An FEP tube, 6 mm outside and 4 mm inside, is pushed onto the outlet valve of a hand-pumped dispenser. I need a nut that squeezes it onto its barb so that it neither leaks nor slips off. It should be tightened and freed with the fingers.

Datum is the outer face of the valve's hexagon; distances run outwards along the tube.
- Valve thread: 10 x 1, from 0 to 7 mm. The tube's end butts at 7 mm.
- Barb: crest 4.4 mm across at 12.2 mm, tapering to 3.8 mm at its tip, at 15 mm.
- The pump's housing hides nearly the first 6 mm from the fingers.
- An arm later slides over the nut and leaves a channel 16.4 mm wide.

Pressure in the tube reaches 2 bar. Outside, the nut meets drips of acid, bleach or ethanol, and steam at 121 °C. Plan for 20,000 a year.

The squeeze belongs on the barb's taper, just outside its crest. Stretched over the 4.4 mm crest, the tube swells to about 6.27 mm (its section of wall stays the same), and the nut's bore there is 6.3 mm. Over the last 1.5 mm the bore is 5.9 mm, where the tube would be 6.0 to 6.1 mm. It is pinched by 0.1 to 0.2 mm, and the swollen part cannot slip out past it. Pressure pulls with only 3 N (15.2 mm² x 0.2 MPa).

Further in, the bore widens to 6.9 mm and clears the tube, so the nut drags only near its mouth.

The nut is 15 mm long, which leaves over 9 mm outside the housing for the fingers. Eight ribs give them hold. Across the ribs it is 14.4 mm, 1 mm clear of the arm on each side.

PP is enough for drips and steam, and is moulded on a core that unscrews from the thread.

CAD program (CadQuery, mm):

```python
"""Discharge nut. Squeezes the tube onto its barb; the ribs stand out of the housing, for the fingers."""

import cadquery as cq

DRAFT = 0.5
GRIP = 0.1  # interference of the press fits
NUT_THREAD = (10, 1)
NUT_THREAD_L = 7
NUT_D, NUT_L = 13, 15
TUBE_D = 6
TUBE_BARB_L = 2.8


def half_section(*points):
    """Half the section of a round piece, from (radius, height)."""
    return cq.Workplane("XZ").polyline(points).close()


def grip_ribs(count, across, width, height):
    return (
        cq.Workplane("XY")
        .polarArray(across / 2 - 0.8, 0, 360, count)
        .rect(1.6, width)
        .extrude(height, taper=DRAFT)
    )


r, thread, grip = NUT_D / 2, NUT_THREAD[0] / 2, (TUBE_D - GRIP) / 2
ribs = grip_ribs(8, NUT_D + 1.4, 1.4, NUT_L - 0.5)
nut = half_section(
    (thread, 0), (r, 0), (r - 0.15, NUT_L), (grip, NUT_L), (grip, NUT_L - 1.5), (grip + 0.2, NUT_L - TUBE_BARB_L),
    (grip + 0.5, NUT_THREAD_L + 0.6), (thread, NUT_THREAD_L + 0.6),
).revolve(360, (0, 0, 0), (0, 1, 0))

result = nut.union(ribs)
```
